Close the underside of a drive-chain housing on a tracked vehicle. Stones and fingers must stay out, while water and mud must run off.

The datum is the lower chain wheel's axis. On one side stands a steel plate, to which your part is welded; the plate's lower edge is 66 mm below the axis. A removable cover hangs parallel to it, its inner face 36 mm away, and its rear wall is 60.5 mm behind the axis. Ahead is a frame tube: its rear face is 125 mm ahead of the axis and reaches from 45 mm below it to 15 mm above. You may weld to that too. The chain's lowest point is 53 mm below the axis, and the ground is 280 mm below it, of which 180 mm must stay free.

There is no load but thrown stones. Quantity: 1,000 a year.

One L-shaped strip does it: a floor under the chain and a short front leg against the frame tube. It is 2 mm DC01 steel, laser cut and folded once. Mild steel folds easily and welds straight to the plate and the tube.

The underside is level with the plate's edge, 66 mm below the axis. That leaves 11 mm between chain and floor, and 214 mm to the ground. The front leg is 46 mm high and overlaps the tube by 25 mm, enough for a weld.

The strip is 35.5 mm wide, so the cover slides past with 0.5 mm to spare. It ends 56 mm behind the axis, 4.5 mm short of the cover's rear wall. Six slots across the floor, 6 mm wide and 22 mm long, drain it; a finger doesn't pass a 6 mm slot.

The model, in CadQuery:

```python
"""Chain pan. It shuts the chain cover from below; its drain slots pass no finger.

The lower chain wheel's axis lies at y = 655, z = 280. y points to the rear, z up from the ground; x = 0 is the strip's middle.
"""

import cadquery as cq

PLATE = 2
FOAM_GAP = 1.5
SPROCKET_Y = 655
COVER_X = 306
COVER_LOW = 214
CROSS, CROSS_Z = (60, 80, 2.5), 255
FRAME_TOP = CROSS_Z + CROSS[1] / 2
DRIVE_CROSS = (40, 60, 2)
DRIVE_CROSS_Y = 510
POD_X = 470
POD_HALF = 130
CORE = POD_HALF - PLATE - FOAM_GAP
CORE_X = POD_X - CORE

front, half = DRIVE_CROSS_Y + DRIVE_CROSS[0] / 2, (CORE_X - COVER_X - PLATE) / 2
top, rear = FRAME_TOP - 35, SPROCKET_Y + 56

# The section of a folded sheet. The inside radius is one thickness.
pan = (
    cq.Workplane("YZ")
    .moveTo(front, top)
    .lineTo(front, COVER_LOW + 2 * PLATE)
    .tangentArcPoint((front + 2 * PLATE, COVER_LOW), relative=False)
    .lineTo(rear, COVER_LOW)
    .lineTo(rear, COVER_LOW + PLATE)
    .lineTo(front + 2 * PLATE, COVER_LOW + PLATE)
    .tangentArcPoint((front + PLATE, COVER_LOW + 2 * PLATE), relative=False)
    .lineTo(front + PLATE, top)
    .close()
    .extrude(half, both=True)
)

slots = (
    cq.Workplane("XY", origin=(0, 0, COVER_LOW))
    .pushPoints([(0, y) for y in range(555, 700, 28)])
    .slot2D(16 + 6, 6)
    .extrude(PLATE)
)

result = pan.cut(slots)
```
